Behind each of two windows in the robot's shell sits an emergency stop button. It needs a support that also closes the view into the machine.

The datum is a point on the deck, x sideways and y outward. The window is 84 mm wide and runs from 19 to 62 mm above the deck. The button needs a 16 mm panel hole at x = 10, 42 mm up, with its seat at y = 0. The deck has M4 threads at (14, -14) and (32, -14). A rubber flange 8 mm high covers the deck's rim, apart from a gap between x = 5 and 39.

A push of 250 N straight inward on the button must not bend the support for good. Dry hall, 1,000 pieces a year.

The push decides the material. 250 N at 40.5 mm above the middle of the foot's sheet gives 10.1 N m. The weakest section is the 32 mm wide foot at its two 4.5 mm holes: 23 x 3² / 6 = 34.5 mm³, so about 290 N/mm². Plain deep-drawing steel could stay bent; S355 holds, with a factor of 1.2.

Sheet of 3 mm, laser-cut and bent, needs no tool of its own. The back is 88 mm wide and spans 17 to 66 mm above the deck, so it overlaps the window on both sides and at the top. Two wings reach 10 mm outward and close the sides of the pocket.

Only a narrow leg goes down to the deck, from x = 6 to 38, through the gap in the rubber. Its foot turns inward for 22 mm, under the two M4 screws.

The bracket is painted yellow all over. ISO 13850 asks for a red button on a yellow ground wherever practicable, so that it is found at a glance. A black pocket would miss this, and yellow only takes another paint.

The part in build123d (millimetres):

```python
"""Stop bracket. The pocket behind a window of the shell: a back, two wings and a foot; +y looks outward.
Painted yellow all over, as the ground behind a red stop button."""

from build123d import *

POCKET_W = 84
CHASSIS_Z = 18
PLATE_T = 8
DECK_Z = CHASSIS_Z + PLATE_T
BRACKET_TOP = 92
BRACKET_SCREWS = [(14, -14), (32, -14)]
STOP_AT = (10, 68)
BRACKET_T, BRACKET_HALF, BRACKET_WING, BRACKET_LOW, BRACKET_FOOT = 3, POCKET_W / 2 + 2, 10, 17, (6, 38, 22)
STOP_HOLE = 16.25
CLEAR = {3: 3.4, 4: 4.5, 5: 5.5, 6: 6.6, 8: 9}
UP = (0, 0, 1)
RIGHT = (1, 0, 0)
FRONT = (0, 1, 0)


def folded(plane, points, t):
    """Section of sheet t thick to the left of a line of right angles, bent with an inner radius of t."""
    line = [Vector(p) for p in points]
    ways = [(b - a).normalized() for a, b in zip(line, line[1:])]
    lefts = [Vector(-w.Y, w.X) * t for w in ways]
    other = [line[0] + lefts[0], *(p + a + b for p, a, b in zip(line[1:], lefts, lefts[1:])), line[-1] + lefts[-1]]
    with BuildSketch(plane) as section:
        Polygon(*line, *other[::-1], align=None)
        for k, (a, b) in enumerate(zip(ways, ways[1:]), 1):
            outer, inner = (line[k], other[k]) if a.cross(b).Z > 0 else (other[k], line[k])
            fillet(section.vertices().sort_by_distance(outer)[0], 2 * t)
            fillet(section.vertices().sort_by_distance(inner)[0], t)
    return section.sketch


def at(point, way=UP, x=None):
    """A place whose z axis looks along way."""
    return Location(Plane(point, x_dir=x, z_dir=way))


half, (x0, x1, foot) = BRACKET_HALF, BRACKET_FOOT
with BuildPart() as bracket:
    line = [(-half, BRACKET_WING), (-half, -BRACKET_T), (half, -BRACKET_T), (half, BRACKET_WING)]
    extrude(folded(Plane.XY.offset(BRACKET_LOW), line, BRACKET_T), amount=BRACKET_TOP - DECK_Z - BRACKET_LOW, dir=UP)
    extrude(folded(Plane.YZ.offset(x0), [(-foot, 0), (0, 0), (0, 2 * BRACKET_LOW)], BRACKET_T), amount=x1 - x0, dir=RIGHT)
    with Locations(*BRACKET_SCREWS):
        Hole(CLEAR[4] / 2)
    with Locations(at((STOP_AT[0], 0, STOP_AT[1] - DECK_Z), FRONT)):
        Hole(STOP_HOLE / 2)

result = bracket.part
```
